This is the main member of the first link of a folding lifting arm, and it also stores the arm's compressed air. Two upright steel hubs are welded to it, with parallel axes 1,345 mm apart: the shoulder hub is 90 mm in diameter, the elbow hub 70 mm. Counting from the shoulder axis, the air inlet (G1/4) is at 111 mm on the right side and a drain (G1/8) at 135 mm underneath. The link carries 2.2 kNm of bending at the shoulder, and 0.86 kNm of twist when the elbow is bent square. It must hold at least 4.5 litres at 7 bar. Turning parts pass 70 mm above and below its axis. The shop's mill takes nothing over 1 m long.

Bending, twist and air pressure together point to a round tube. An 85 × 6 mm tube in weldable S355 has a section modulus of 27,500 mm³, so 2.2 kNm gives 80 MPa beside the shoulder hub. The twist adds about 16 MPa of shear. The 73 mm bore holds about 5.4 litres between the shoulder hub and the closed end, after taking off the elbow hub.

The tube is one length of 1,368 mm, so there is no joint between the hubs to weld, align or seal. It doesn't fit the mill, so hole saws on the tube line cut both hub seats in one clamping, which keeps them parallel. The shoulder end becomes a saddle against its hub. The elbow hub passes right through, 43 mm before the end. Each seat is 0.4 mm larger than its hub, as a gap for welding. The two ports are tapped straight into the wall.

CAD program (build123d, mm):

```python
"""Inner tube. One length from hub to hub; it is also the air reservoir."""

from build123d import *

INNER_ARM = 1345
G18 = (9.73, 0.907)
G14 = (13.16, 1.337)
HUB_D = 90
TUBE_D = 85
TUBE_WALL = 6
TUBE_FROM = 20
TUBE_OVER = 43
PORT_X = 111
DRAIN_X = 135
ELBOW_HUB_D = 70
X, Y, Z = Vector(1, 0, 0), Vector(0, 1, 0), Vector(0, 0, 1)


def at(x, y, z, way=Z, side=None):
    """A place whose z points along way and whose x points along side."""
    return Location(Plane((x, y, z), x_dir=side, z_dir=way))


def boss(d, start, way, length, mode=Mode.ADD):
    with Locations(at(*start, way)):
        Cylinder(d / 2, length, align=(Align.CENTER, Align.CENTER, Align.MIN), mode=mode)


def hole(d, start, way, length):
    boss(d, start, way, length, Mode.SUBTRACT)


TUBE_TO = INNER_ARM + TUBE_OVER
WELD_GAP = 0.2
TUBE_SEATS = ((0, HUB_D + 2 * WELD_GAP), (INNER_ARM, ELBOW_HUB_D + 2 * WELD_GAP))

with BuildPart() as tube:
    boss(TUBE_D, (TUBE_FROM, 0, 0), X, TUBE_TO - TUBE_FROM)
    hole(TUBE_D - 2 * TUBE_WALL, (TUBE_FROM, 0, 0), X, TUBE_TO - TUBE_FROM)
    for x, d in TUBE_SEATS:
        hole(d, (x, 0, -TUBE_D), Z, 2 * TUBE_D)
    hole(G14[0], (PORT_X, 0, 0), -Y, TUBE_D)
    hole(G18[0], (DRAIN_X, 0, 0), -Z, TUBE_D)

result = tube.part
```
